The front of a sewer camera head rolls 175° each way on this shaft, and a 3 mm cable sleeve runs through its middle. Stations run rearward from the fixed housing's front face.
- Rolling fork: 12 mm bore from −26 to −14, to be sealed, which the sleeve leaves sideways at −22 in a bend of 6.5 mm radius; 17 mm bore from −14 to −0.5. A 3 mm radial pin at −7.5 ends 7 mm from the axis.
- Lip seal for 17 mm: 1 to 6.
- Ball bearings: 15 × 28 × 7 at 7, 8 × 22 × 7 at 30.5.
- Clutch: a loose gear, bore 12, from 15; from 20.4 a washer for a 10 mm shaft 8.5 across flats, a spring and an M10 × 0.75 nut. It slips at 0.6 N m.
- Ring magnet, bore 8: 38 to 41.
- The lift can load the nose with 130 N, 105 mm ahead of the face.
- 60 a year.

A lip runs on this shaft in dirty water, so I turn it from 420 stainless, then harden it and grind the land. A 5 mm bore passes the sleeve, and its front mouth is chamfered 1 mm where the sleeve bends away.

The fork is pressed on to a seat 0.04 mm over size. The pin's tip drops into a groove there, so the fork can't pull off. An O-ring on the front spigot stops water that creeps along the press fit.

Behind the seal the diameters only fall, from 17 to 15, 12, 10 and 8 mm, so bearings and clutch all go on from the rear.

The nose load puts 130 × 115 / 23.5 = 636 N on the rear bearing. The weakest section is where the flats begin. Taken as a tube of 8.5 mm, it sees 636 × 13.8 / 53 = 166 MPa, which hardened 420 carries easily.

The model, in CadQuery:

```python
"""Roll shaft."""

import math
import cadquery as cq

LEAD, SMALL_LEAD = 0.4, 0.3  # lead-in of bores and shaft ends
SEAL_TAPER = 20
RING_W = 2
RING_DEEP = 1.2
HEAVY_PRESS = 0.04
SIDES = (-1, 1)
CLUTCH = (10, 8.5, 20, 2)
CLUTCH_ROOM = 0.2
LINING_T = 1
HEAD_MAGNET = (8.05, 14, 3)
ROLL_SHIM = (8.05, 10, 0.5)
AXLE_D = 12
JOURNAL_D = 15
SLIP = 0.03
B6902 = (15, 28, 7)
B608 = (8, 22, 7)
ROLL_SEAL = (17, 26, 5)
ROLL_BEARING_AT = 7
TAIL_BEARING_AT = 30.5
ROLL_SHAFT_SUNK = 14
ROLL_SPIGOT_D, ROLL_SPIGOT_END, ROLL_RING_AT = 12, -18.5, -16.5  # seals the shaft in the fork
ROLL_CLIP_AT, ROLL_BRIDGE_TOP = ROLL_BEARING_AT + B6902[2], TAIL_BEARING_AT + B608[2]
ROLL_GEAR_AT, ROLL_SHAFT_END = ROLL_CLIP_AT + LINING_T, ROLL_BRIDGE_TOP + ROLL_SHIM[2] + HEAD_MAGNET[2]
ROLL_GEAR_L = 15
ROLL_RECESS = (23, 10.6)
ROLL_WASHER_AT = ROLL_GEAR_AT + ROLL_GEAR_L - ROLL_RECESS[1] + LINING_T
FORK_GAP = 0.5
WAY_D = 5
WAY_MOUTH = 1
LOCK_PIN_AT = -7.5
LOCK_GROOVE_D = 13.8
LOCK_GROOVE_W = 3.2


def run(rise, taper):
    """The length of a taper that rises so far."""
    return rise / math.tan(math.radians(taper))


def section(*corners):
    """Half the section of a turned piece, as (radius, z). A corner's third number is a chamfer."""
    points = []
    for i, (u, v, *edge) in enumerate(corners):
        if not edge:
            points.append((u, v))
            continue
        for near in (corners[i - 1], corners[(i + 1) % len(corners)]):
            du, dv = near[0] - u, near[1] - v
            part = edge[0] / math.hypot(du, dv)
            points.append((u + part * du, v + part * dv))
    return cq.Workplane("XZ").polyline(points).close()


def clutch_flats(clutch, z0, z1):
    """The waste beside the flats of a clutch."""
    plane = cq.Workplane("XY", origin=(0, 0, z0))
    key = plane.rect(clutch[1], 3 * clutch[0]).extrude(z1 - z0)
    return plane.circle(clutch[0]).extrude(z1 - z0).cut(key)


def ring_groove(d, z):
    """The corners of a radial O-ring's groove on a spigot for a bore d, z rising."""
    return [(d / 2 - SLIP, z - RING_W / 2), (d / 2 - RING_DEEP, z - RING_W / 2), (d / 2 - RING_DEEP, z + RING_W / 2), (d / 2 - SLIP, z + RING_W / 2)]


ROLL_JOURNAL_END = ROLL_CLIP_AT - 0.3
ROLL_FLATS_AT = ROLL_WASHER_AT - CLUTCH_ROOM

land, way, spigot, gear, stud = ROLL_SEAL[0] / 2, WAY_D / 2, ROLL_SPIGOT_D / 2 - SLIP, (AXLE_D - SLIP) / 2, CLUTCH[0] / 2
seat, (fore, aft) = land + HEAVY_PRESS / 2, (LOCK_PIN_AT + s * LOCK_GROOVE_W / 2 for s in SIDES)
shaft = (
    section((way, ROLL_SPIGOT_END, WAY_MOUTH), (spigot, ROLL_SPIGOT_END, LEAD), *ring_groove(ROLL_SPIGOT_D, ROLL_RING_AT), (spigot, -ROLL_SHAFT_SUNK),
            (seat, -ROLL_SHAFT_SUNK, 0.6), (seat, fore), (LOCK_GROOVE_D / 2, fore), (LOCK_GROOVE_D / 2, aft), (seat, aft), (seat, -FORK_GAP),
            (land, -FORK_GAP), (land, ROLL_BEARING_AT - run(LEAD, SEAL_TAPER)), (land - LEAD, ROLL_BEARING_AT), (JOURNAL_D / 2, ROLL_BEARING_AT), (JOURNAL_D / 2, ROLL_JOURNAL_END, LEAD),
            (gear, ROLL_JOURNAL_END), (gear, ROLL_FLATS_AT, SMALL_LEAD), (stud, ROLL_FLATS_AT), (stud, TAIL_BEARING_AT, 0.5),
            (B608[0] / 2, TAIL_BEARING_AT), (B608[0] / 2, ROLL_SHAFT_END, SMALL_LEAD), (way, ROLL_SHAFT_END, LEAD))
    .revolve(360, (0, 0, 0), (0, 1, 0))
    .cut(clutch_flats(CLUTCH, ROLL_FLATS_AT, TAIL_BEARING_AT))
)

result = shaft
```
